- Joins the foot piece of a leg brace to the ankle hinge and stops the ankle at both ends of its range.
- Datum: ankle axis; lengths run down the arm.
- Foot piece: a channel 20.4 mm wide, closed 70.2 mm from the axis, with sleeved M4 screw holes at 34 and 62 mm. The arm may be 5 mm thick there.
- Hinge pin: 8.045 mm, and must stay fixed in this arm.
- Mating upper arm: a 34 mm disc, 5 mm thick, 0.2 mm from this arm's inner face. Its rim has a 70° notch down to radius 8.7 mm. The ankle must swing 30° in it.
- The mating disc also has two arc slots for M3 screws at radius 12.5 mm, 3.4 mm wide and 36° long between the centres of their ends. At mid-swing their middles lie 120° either side of this arm. Moving those screws round must lock the foot for resting.
- Load: 50 N·m either way at the stops.
- Sweat. 20 pieces a year.

The stop sets the design. At a mean radius of 13 mm, 50 N·m is 3.8 kN, too much for M3 screws. I mill a solid lug on the inner face, 40° wide, which leaves 30° of swing in the 70° notch. It runs from 9 to 17 mm along the arm and stands 4.8 mm high. Its flank bears at about 110 MPa, and its root of 76 mm² shears at 51 MPa, which suits 7075-T6.

Outline and holes are milled from the outer face, then the inner face is cut down round the lug. One piece saves a joint at the most loaded spot. Bare 7075 pits in sweat, so the arm is then anodised, about 10 µm thick, and sealed. The pivot hole is masked to keep its press fit, and the pin fills it.

The arm is 20 × 5 mm. If it took all 50 N·m in bending, it would see 150 MPa. The neck to the 34 mm disc has 8 mm fillets. The pivot hole is 8 mm, a press fit on the pin. Eleven M3 holes lie round the pivot. In those at 120° either side of the arm, the two screws run free in the slots. Both moved on by one, the same way round, they hold the foot at one end of its swing. The slots run 3° past the swing and are 0.4 mm wider than the screws, so an even 30° pitch would leave about 4° of play: not the lock that the brief asks for. The holes next to the 120° ones therefore lie 33° from them, at 87° and 153° either side of the arm. That takes up the 3° and leaves about 1°, the screws' own play in the slots.

The model, in CadQuery:

```python
"""Lower ankle arm."""

import math
import cadquery as cq

SIDES = (-1, 1)  # the lug's two flanks
ANKLE_PLATE = 5
ANKLE_D = 34
ARM_WIDTH = 20
ARM_NECK = 8
LOWER_ARM_SCREWS = (34, 62)
ARM_END = 8
ANKLE_RING = 12.5
ANKLE_HOLES = (30, 60, 87, 120, 153, 180, 207, 240, 273, 300, 330)  # angles from the arm: the screws run free at 120 and 240, and one hole on they hold the foot
STOP_LUG = (9, 20, 4.8)
ANKLE_PIVOT_D = 8  # a press fit on the pin: masked when the arm is anodised


def arm_plate(last_screw):
    length = last_screw + ARM_END
    bar = (
        cq.Workplane("XY")
        .center(0, length / 2)
        .rect(ARM_WIDTH, length)
        .extrude(ANKLE_PLATE)
        .edges("|Z and >Y")
        .fillet(8)
    )
    return (
        cq.Workplane("XY")
        .circle(ANKLE_D / 2)
        .extrude(ANKLE_PLATE)
        .union(bar)
        .edges("|Z")
        .filter(lambda edge: 1 < edge.Center().y < ANKLE_D / 2)
        .fillet(ARM_NECK)
    )


def ring_point(angle):
    """On an ankle disc's ring of holes, at an angle from its arm."""
    return (-ANKLE_RING * math.sin(math.radians(angle)), ANKLE_RING * math.cos(math.radians(angle)))


STOP_HOLES = [ring_point(angle) for angle in ANKLE_HOLES]


def stop_lug():
    """On the lower arm's inner face, with radial flanks: it takes the wearer's weight at both ends of the ankle's range."""
    slope = math.tan(math.radians(STOP_LUG[1]))
    corners = [(side * y * slope, y) for side in SIDES for y in (STOP_LUG[0], ANKLE_D / 2)[::side]]
    return cq.Workplane("XY").polyline(corners).close().extrude(-STOP_LUG[2])


result = (
    arm_plate(LOWER_ARM_SCREWS[1])
    .union(stop_lug())
    .faces(">Z")
    .workplane(origin=(0, 0, ANKLE_PLATE))
    .hole(ANKLE_PIVOT_D)
    .pushPoints([(0, y) for y in LOWER_ARM_SCREWS])
    .hole(4)
    .pushPoints(STOP_HOLES)
    .hole(3)
)
```
